A driverless truck steers each driven wheel with a gearmotor that hangs on a removable shelf inside the leg. This part holds the shelf to the leg's wall.

Datum: the motor's upright axis at x = y = 0, the shelf's top at z = 0.
- The steel wall's face is at x = -67.
- The shelf is 12 mm thick, begins 1 mm from the wall, at x = -66, and spans y = ±65. It has 11 mm holes at x = -54.5, y = ±18 and ±54, for M10 screws that reach 18 mm above it.
- The shelf comes off downward, and shifts slightly to set the gear's backlash.
- A pinion of 39 mm tip radius turns on the axis, from z = 11 to 36. The leg's roof is at z = 47.
- At peak, the teeth push the shelf with 3.8 kN along y, at x = 36.
- Dry indoor use; 24 a year.

The pinion leaves only 67 - 39 = 28 mm beside the wall. I use a 25 mm wide bar of S355, which keeps 3 mm clear of the teeth, and weld it to the wall with 5 mm fillets along its top and both ends, before the roof goes on. Its lower edge gets no weld, as a bead there would keep the shelf from seating. It is sawn from flat bar, 130 mm long like the shelf, and needs no other shaping.

The shelf must drop out downward, so four M10 threads open from below. They are 22 mm deep for screws that enter 18 mm. At 40 mm high, the bar keeps about 11 mm of solid steel above the drill points and stays 7 mm below the roof.

The tooth force twists the shelf with 3.8 × 90.5 = 344 Nm. Spread over the row, this twist alone loads the outer screws with 344,000 × 54 / 6,480 = 2.9 kN sideways. Class 10.9 screws hold that by friction, so the shelf's clearance holes can be used for setting the backlash.

CAD program (build123d, mm):

```python
"""Steering ledge."""

import math
from build123d import *

PITCH = {3: 0.5, 4: 0.7, 5: 0.8, 6: 1, 8: 1.25, 10: 1.5, 12: 1.75, 16: 2, 20: 2.5}
WALL = 20
LEG_IN = 260
WHEEL_X = 557
MODULE = 3
PINION_TEETH = 24
RING_TEETH = 116
STEER_CENTRES = MODULE * (PINION_TEETH + RING_TEETH) / 2
STEER_SHELF = (130, 12)
LEDGE, LEDGE_X = (25, 40), LEG_IN + WALL - WHEEL_X + STEER_CENTRES  # carries the shelf, whose clearance holes set the backlash
LEDGE_SCREWS = [(LEDGE_X + LEDGE[0] / 2, y) for y in (-54, -18, 18, 54)]
UP = (0, 0, 1)
DOWN = (0, 0, -1)
UNDER = (Align.CENTER, Align.CENTER, Align.MAX)
CUT = Mode.SUBTRACT


def tan(angle):
    return math.tan(math.radians(angle))


def span(x0, x1, y0, y1, radius=0, mode=Mode.ADD):
    """A rectangle between its edges."""
    with Locations(((x0 + x1) / 2, (y0 + y1) / 2)):
        if radius:
            RectangleRounded(abs(x1 - x0), abs(y1 - y0), radius, mode=mode)
        else:
            Rectangle(abs(x1 - x0), abs(y1 - y0), mode=mode)


def at(x, y, z, axis=UP):
    """A place whose z points along the axis."""
    return Plane((x, y, z), z_dir=axis).location


def blind_threads(size, depth, places, point=118):
    """Tapped holes, drilled three pitches deeper and ending in the drill's point."""
    core, drilled = (size - PITCH[size]) / 2, depth + 3 * PITCH[size]
    with Locations(*places):
        Cylinder(size / 2, depth, align=UNDER, mode=CUT)
        Cylinder(core, drilled, align=UNDER, mode=CUT)
        with Locations((0, 0, -drilled)):
            Cone(0, core, core / tan(point / 2), align=UNDER, mode=CUT)


with BuildPart() as ledge:
    with BuildSketch():
        span(LEDGE_X, LEDGE_X + LEDGE[0], -STEER_SHELF[0] / 2, STEER_SHELF[0] / 2)
    extrude(amount=LEDGE[1])
    blind_threads(10, 22, [at(*p, 0, DOWN) for p in LEDGE_SCREWS])

result = ledge.part
```
